This plate closes the top rim of a small outdoor robot's welded steel tub, seats its sealed covers and shields its tyres. Take x from the middle plane and y forward from the drive axle.

The side plates' outer faces are at x = ±175, and their top edges run from y = -23 to 845. The tyres, 330 mm in diameter, span x = 202 to 328 on each side, and their tops run 9 mm below the plate. An electronics stack of 320 × 270 mm, centred at y = 380, must lower through. Fuse blocks of up to 44 × 110 mm at (±130, 105) need openings of their own, under lids with M5 screws 156 mm apart along y. A removable deck on foam covers the rest, with M5 screws; six of them also hold its two rails, at x = ±182 and y = 320, 510 and 700. Each fender carries two strips, centred at (±250, -25) and (±212, 10), each on two M5 screws 82 mm apart along y. An ultrasonic sensor hangs below at (260, -145) from two M5 screws, 32 mm apart across the robot. The plate carries only covers and small fittings; 60 a year.

One flat plate can be rim, cover seat and both fenders, so there are no brackets to align. It is laser-cut from S235, which welds to the tub. At 5 mm it takes M5 threads directly, with six turns, so the covers need no nuts inside the sealed tub.

The main opening is 336 mm wide, 8 mm more than the stack on each side, and runs from y = 228 to 820. Behind that it narrows to 100 mm, because the fuse windows need the plate beside it. Those windows are 46 × 126 mm, just larger than the blocks. Round the main opening the plate keeps at least 25 mm for foam and screws.

The plate reaches x = ±195, which leaves a 20 mm ledge outside the side plates for the weld. Over the tyres it widens to ±285, from y = -160 to 40, and covers 83 mm of each tyre's width. It then tapers back to the ledge by y = 150. The right fender has two clearance holes for the sensor.

The part in CadQuery (millimetres):

```python
"""Top plate. The seat of the deck, with a fender over each tyre."""

import cadquery as cq

SIDES = (-1, 1)  # left, right; the robot drives along +Y
CLEAR = {3: 3.4, 4: 4.5, 5: 5.5, 6: 6.6, 8: 9, 10: 11}  # clearance holes, ISO 273


def both(points):
    """Points on the right side, and their mirror images before them."""
    return [(side * x, y) for side in SIDES for x, y in points]


TOP_T = 5
FRONT_Y = 845
TOP_HALF, TOP_REAR_Y, FENDER_X, FENDER_Y = 195, -28, (178, 285), (-160, 40, 150)
OPENING = [(50, 0), (50, 228), (168, 228), (168, 820)]
SHORT_STRIP = (20, 110)
STRIP_END = 14
FENDER_STRIPS = [(250, -25), (212, 10)]
RAIL_X = 182
RAIL_Y = 510
RAIL_PITCH = 190
RAIL_HOLES = both([(RAIL_X, RAIL_Y + k * RAIL_PITCH) for k in (-1, 0, 1)])
DECK_HOLES = both([(63, -12), (63, 150), (RAIL_X, 217), (RAIL_X, 733), (155, 832), (52, 832)])
LID_AT = (130, 105)
LID_WINDOW = (46, 126)
LID_PITCH = 156
SONAR_AT = (260, -145)
SONAR_PITCH = 32


def mirrored(half):
    """The right half of an outline, closed by its mirror image."""
    return half + [(-x, y) for x, y in half[::-1]]


def strip_holes(size, centre=(0, 0)):
    return [(centre[0], centre[1] + side * (size[1] / 2 - STRIP_END)) for side in SIDES]


def shifted(points, centre):
    return [(centre[0] + x, centre[1] + y) for x, y in points]


FENDER_STRIP_HOLES = [p for centre in both(FENDER_STRIPS) for p in strip_holes(SHORT_STRIP, centre)]
LID_HOLES = [p for centre in both([LID_AT]) for p in shifted([(0, -LID_PITCH / 2), (0, LID_PITCH / 2)], centre)]
SONAR_HOLES = [(SONAR_AT[0] + side * SONAR_PITCH / 2, SONAR_AT[1]) for side in SIDES]
COVER_HOLES = DECK_HOLES + RAIL_HOLES

(inner, outer), (rear, knee, root) = FENDER_X, FENDER_Y


def on_slope(edge):
    """Whether an upright edge is at the knee or the root of a fender."""
    return knee - 1 < edge.Center().y < root + 1


blank = (
    cq.Workplane("XY")
    .polyline(mirrored([(inner, TOP_REAR_Y), (inner, rear), (outer, rear), (outer, knee), (TOP_HALF, root), (TOP_HALF, FRONT_Y)]))
    .close()
    .extrude(TOP_T)
)
blank = blank.edges("|Z").filter(lambda e: not on_slope(e)).fillet(6)
blank = blank.edges("|Z").filter(on_slope).fillet(30)

opening = cq.Workplane("XY").polyline(mirrored(OPENING)).close().extrude(TOP_T).edges("|Z").fillet(8)
windows = cq.Workplane("XY").pushPoints(both([LID_AT])).rect(*LID_WINDOW).extrude(TOP_T).edges("|Z").fillet(8)

result = (
    blank.cut(opening)
    .cut(windows)
    .faces(">Z")
    .workplane(origin=(0, 0, TOP_T))
    .pushPoints(LID_HOLES + COVER_HOLES + FENDER_STRIP_HOLES)
    .hole(5)
    .faces(">Z")
    .workplane(origin=(0, 0, TOP_T))
    .pushPoints(SONAR_HOLES)
    .hole(CLEAR[5])
)
```
